Inside a reducer's thin steel cup, eight M5 cap screws pull the cup's 32 mm boss onto the output ring. Your part goes under their heads, spreads the load and keeps four pins from working out.

Take the inner face of the cup's floor as zero. The screws stand on a 24 mm circle, first at 22.5°; their heads are 8.5 mm across and 5 mm high, and each pulls with 9 kN. The 3 mm pins end flush with the floor, on a 19 mm circle, first at 45°. A 14 mm spigot stands 1 mm out of the floor. Outside the boss the floor thins, over a 1.2 mm radius, to 0.3 and then 0.2 mm and flexes all the time, so nothing may press on it or scratch it. A cam turns 6.9 mm above the floor.

It works in grease; 3,000 are needed each year.

The washer has to be hard enough for eight highly loaded heads and thin enough to keep them off the cam. Spring steel strip of 1 mm does both: the heads end 6 mm above the floor, 0.9 mm short of the cam.

It ends at 32 mm, exactly with the boss. But the play in its bore can let the edge 0.15 mm past, onto the floor. The radius at the boss's foot still makes that floor nearly 1 mm thick there, yet nothing may press on it, so as drawn the washer misses this need. It must be cut to 31.5 mm, which keeps its edge 0.1 mm inside the boss at worst. The heads overhang it by 0.25 mm, and then by 0.5 mm, but stay 1 mm above that floor. The 14.3 mm bore drops over the spigot with 0.15 mm a side. Between bore and screw holes there is unbroken metal over all four pins, which shuts them in.

The screw holes are 5.5 mm. The flat outline is laser cut from hard strip, with no tool to pay for and no heat treatment after. Tumbling then takes off the sharp edges, which could otherwise start a crack in the cup.

The model, in FreeCAD:

```python
"""Clamp washer. Spreads the cup screws' load over the boss and shuts the dowels in"""

from math import cos, radians, sin
import FreeCAD as App
import Part
from FreeCAD import Vector

CUP_CIRCLE = 24
CUP_SCREWS = 8
BOSS_D = 32
CLAMP_T, CLAMP_BORE, CLAMP_HOLE_D = 1, 14.3, 5.5


def polar(r, angle):
    return r * cos(radians(angle)), r * sin(radians(angle))


def angles(count, first=0):
    return [first + 360 * k / count for k in range(count)]


def spots(circle, count, first=0):
    """The centres of a hole circle."""
    return [polar(circle / 2, a) for a in angles(count, first)]


CUP_SCREW_SPOTS = spots(CUP_CIRCLE, CUP_SCREWS, 180 / CUP_SCREWS)

washer = Part.makeCylinder(BOSS_D / 2, CLAMP_T)
washer = washer.cut(Part.makeCylinder(CLAMP_BORE / 2, CLAMP_T))
for x, y in CUP_SCREW_SPOTS:
    washer = washer.cut(Part.makeCylinder(CLAMP_HOLE_D / 2, CLAMP_T, Vector(x, y, 0)))

result = washer
Part.show(result)
```
